Design the shaft that joins motor, gear input and encoder magnet in a robot's geared joint. Stations z are measured from the joint's mounting face.

- Tail bearing, 5 mm bore: z 4 to 8.
- Clearance hole of 8.5 mm: z 8 to 14.
- Gear input hub, 8 mm bore, to be bonded: z 27.5 to 43.
- Main bearing, 8 × 16 × 5 mm: z 43 to 48, in a housing whose floor is at z = 48.
- Motor winding: opening of 31 mm from z = 48.5.
- Magnet ring of the motor, 22 mm bore, bonded: z 52 to 65.
- Encoder magnet, 6 mm across and 2.5 high: its back at z = 68. The encoder board's face is at z = 72.4, and within 6 mm of it nothing wider than 9 mm may turn.
- Torque 0.93 N m peak, 3,500 rpm.
- 25 shafts a year.

One turned piece keeps both journals, the magnet ring's seat and the encoder magnet true to each other. The steel is 303: it turns cleanly, and being almost non-magnetic it leaves the encoder magnet's field alone.

Strength is no issue. At 8 mm, 0.93 N m gives 9 MPa of shear. The fits set the diameters: 5.005 and 8.005 mm for light presses in the bearings, 7.975 mm under the gear hub and 21.97 mm under the magnet ring, to leave room for adhesive.

Behind the main bearing a collar 10 mm across and 0.8 mm high meets only the inner ring. It lifts the following 25 mm shoulder off the housing's floor. That shoulder locates the magnet ring and passes inside the winding.

The wide body ends at z = 65.5, 6.9 mm from the board. Only a 9 mm nose goes on, with a pocket 1.5 mm deep that centres the encoder magnet.

The part in CadQuery (millimetres):

```python
"""Size 17 rotor shaft."""

import cadquery as cq

LEAD_IN = 0.4

TAIL_BORE, TAIL_WIDTH = 5, 4  # ball bearing MR115-2Z
END_PLAY = 0.05  # of a ring that is only shut in
MAGNET_D = 6
MAGNET_NOSE = 9  # only this much of a rotor comes near the board; the rest stays more than 6 from it

WAVE_HUB = 6
BEARING_GRIP, BOND_GAP = 0.005, 0.025  # on the diameter: a k5 journal, and a seat for retaining compound
DISC_SINK = 2

# Size 17
OUTPUT_BEARING_WIDTH = 10  # sealed crossed roller bearing
SHAFT_BORE, SHAFT_WIDTH = 8, 5  # ball bearing 688-2Z
MOTOR_BORE, MOTOR_STACK = 22, 13
spline, hub, stack, magnet = 33.5, 43, 52, 68
deck = OUTPUT_BEARING_WIDTH - DISC_SINK  # where flange and disc meet
bottom = deck - TAIL_WIDTH - END_PLAY

start, step, end = spline - WAVE_HUB - 0.5, hub + SHAFT_WIDTH, stack + MOTOR_STACK + 0.5
top = magnet + 1.5
tail, plug, journal = (TAIL_BORE + BEARING_GRIP) / 2, (SHAFT_BORE - BOND_GAP) / 2, (SHAFT_BORE + BEARING_GRIP) / 2
collar, shoulder, rotor = SHAFT_BORE / 2 + 1, MOTOR_BORE / 2 + 1.5, MOTOR_BORE / 2 - 0.015
nose, pocket = MAGNET_NOSE / 2, MAGNET_D / 2 + 0.025

# (radius, z) corners of the half section
profile = [
    (0, bottom),
    (tail - 0.3, bottom),
    (tail, bottom + 0.3),
    (tail, start),
    (plug - 0.2, start),
    (plug, start + 0.2),
    (plug, hub - 0.5),
    (journal, hub),
    (journal, step),
    (collar, step),
    (collar, step + 0.8),
    (shoulder, step + 0.8),
    (shoulder, stack),
    (rotor, stack),
    (rotor, end - LEAD_IN),
    (rotor - LEAD_IN, end),
    (nose, end),
    (nose, top - LEAD_IN),
    (nose - LEAD_IN, top),
    (pocket, top),
    (pocket, magnet),
    (0, magnet),
]

result = cq.Workplane("XZ").polyline(profile).close().revolve(360, (0, 0, 0), (0, 1, 0))
```
